A leg-exercise machine's foot end rolls along two rails on a bed, and we need the carriage that joins each leg plate to its rail, 2,000 a year. Taking the pivot axis as datum, the bed is 50 mm below, the rail's top 29 mm below, and the rail's outer side has a groove 13.6 mm high and 7.5 mm deep centred 38 mm below; 13 mm track rollers with M4 studs and acetal side pads on M3 screws run in it. The leg plate's inner face lies 2 mm inboard of the rail's outer face and carries an 8 mm shoulder screw, 10 mm long, pointing inboard through a flanged bush 8 x 10 x 7.5; the load is up to 200 N downward, the leg swings freely, and bedding lies all round.

The pivot sits above the rail and the rollers run in its side, so the natural section is a step: an upright lug, a 4 mm roof over the rail and a 4 mm skirt down its outside. That section is constant, so I extrude it in 6063, saw 108 mm slices and mill the lug to a 13 mm radius that flares into the roof.

The lug is 8.6 mm thick. With the bush's 1 mm flange that fills 9.6 of the screw's 10 mm, leaving 0.4 mm to turn freely. Its bore is reamed to 10 mm.

Two threaded M4 holes 72 mm apart take the rollers, so each carries 100 N. Between them the skirt alone, 4 x 22 mm, sees 200 x 72 / 4 / 323 = 11 MPa. Outside them, 98 mm apart, are countersunk M3 holes for the side pads, spread wide to keep the carriage square. The skirt ends 4 mm above the bed, which is too tight for a soft mattress: the rail stands on 3 mm feet, so the skirt is only 1 mm above the rail's underside and drags once the feet sink in. I therefore ask the base's designer to supply a firm board under the machine, 9 mm plywood of 1150 x 300 mm, to be used with no bedding on it. The feet can't sink into that, so the skirt stays clear. Stray bedding and the patient's leg can still touch the sawn and milled edges, which would be sharp, so I break all of them by 0.5 mm.

CAD program (CadQuery, mm):

```python
"""Carriage. The origin is on the pivot axis, in the lug's outboard face: x along the rail, y up, z outboard.

Sizes that end in _Y are distances across the bed from the machine's middle plane."""

import math
import cadquery as cq

PIVOT_Z = 50


def polar(r, angle, about=(0, 0)):
    return about[0] + r * math.cos(math.radians(angle)), about[1] + r * math.sin(math.radians(angle))


def bearing_to(point, start=(0, 0)):
    return math.degrees(math.atan2(point[1] - start[1], point[0] - start[0]))


FOOT_H = 3
RAIL_H = 18
RAIL_Z, RAIL_TOP = FOOT_H + RAIL_H / 2, FOOT_H + RAIL_H
TRACK_H = 13.6
CARRIAGE_L, CARRIAGE_Y, CARRIAGE_WALL = 108, 113, 4
CARRIAGE_LOW, CARRIAGE_ROOF, CARRIAGE_TOP = FOOT_H + 1, RAIL_TOP + 1, RAIL_TOP + 5  # above the bed
LUG_Y, LUG_T, LUG_R, LUG_FOOT = 108.8, 8.6, 13, 24
ROLLER_D = 13
ROLLER_X = 36
ROLLER_Z = RAIL_Z - TRACK_H / 2 + ROLLER_D / 2
PAD_X = 49
PAD_SCREW_Z = RAIL_Z + 2.5
EDGE_BREAK = 0.5  # on all sawn and milled edges; the section's outer corners need a larger radius than this

CLEARANCE = {3: 3.4, 4: 4.5, 5: 5.5}


def carriage_blank():
    low, roof, top, wall = CARRIAGE_LOW - PIVOT_Z, CARRIAGE_ROOF - PIVOT_Z, CARRIAGE_TOP - PIVOT_Z, CARRIAGE_Y - LUG_Y
    face = wall + CARRIAGE_WALL
    blank = (
        cq.Workplane("YZ")
        .polyline([(LUG_R + 1, 0), (top, 0), (top, face), (low, face), (low, wall), (roof, wall), (roof, -LUG_T), (LUG_R + 1, -LUG_T)])
        .close()
        .extrude(CARRIAGE_L / 2, both=True)
    )
    for y, z, r in [(top, face, 3), (low, face, 2), (low, wall, 1), (roof, wall, 0.5), (roof, -LUG_T, 1)]:
        blank = blank.edges(cq.selectors.NearestToPointSelector((0, y, z))).fillet(r)
    return blank


def lug_outline(far_y):
    """The carriage's top and the lug's flared outline, closed by a straight at far_y: above it for the waste, below it for the lug."""
    top, r = CARRIAGE_TOP - PIVOT_Z, 6
    flare = (LUG_FOOT, top + r)
    angle = bearing_to(flare) + math.degrees(math.acos((LUG_R + r) / math.hypot(*flare)))
    (x1, y1), (x2, y2) = polar(LUG_R, angle), polar(-r, angle, flare)
    return (
        cq.Workplane("XY")
        .moveTo(-CARRIAGE_L, top)
        .lineTo(-LUG_FOOT, top)
        .tangentArcPoint((-x2, y2), relative=False)
        .lineTo(-x1, y1)
        .threePointArc((0, LUG_R), (x1, y1))
        .lineTo(x2, y2)
        .tangentArcPoint((LUG_FOOT, top), relative=False)
        .lineTo(CARRIAGE_L, top)
        .lineTo(CARRIAGE_L, far_y)
        .lineTo(-CARRIAGE_L, far_y)
        .close()
    )


ROLLERS, PADS = [[(s * x, z - PIVOT_Z) for s in (-1, 1)] for x, z in ((ROLLER_X, ROLLER_Z), (PAD_X, PAD_SCREW_Z))]
CARRIAGE_FACE = CARRIAGE_Y - LUG_Y + CARRIAGE_WALL
TOP = CARRIAGE_TOP - PIVOT_Z

lug = lug_outline(TOP - 12).extrude(-LUG_T).faces(">Z").edges().chamfer(EDGE_BREAK)

# what comes off the lug's outboard edge, to 1 mm from the flare's foot, where the lug is only 0.1 mm high
lug_edge = (
    cq.Workplane("XY", origin=(0, TOP, -EDGE_BREAK))
    .box(2 * (LUG_FOOT - 1), PIVOT_Z, EDGE_BREAK, centered=(True, False, False))
    .cut(lug)
)

carriage = carriage_blank().cut(lug_outline(TOP + PIVOT_Z).extrude(-LUG_T))
carriage = (
    carriage.edges(cq.selectors.BoxSelector((-CARRIAGE_L, TOP - EDGE_BREAK, -LUG_T - 0.1), (CARRIAGE_L, LUG_R + 1, -LUG_T + 0.1)))
    .chamfer(EDGE_BREAK)  # milled edge, inboard
    .faces("<X or >X")
    .edges()
    .chamfer(EDGE_BREAK)  # sawn ends
    .cut(lug_edge)
)

outboard = cq.Workplane("XY", origin=(0, 0, CARRIAGE_FACE))
carriage = (
    carriage.copyWorkplane(outboard)
    .pushPoints([(0, 0)])
    .hole(10)  # H7 for the bush
    .copyWorkplane(outboard)
    .pushPoints(ROLLERS)
    .hole(4)
    .copyWorkplane(outboard)
    .pushPoints(PADS)
    .cskHole(CLEARANCE[3], 2 * 1.12 * 3, 90)  # the seat of an ISO 10642 screw
)

result = carriage
```
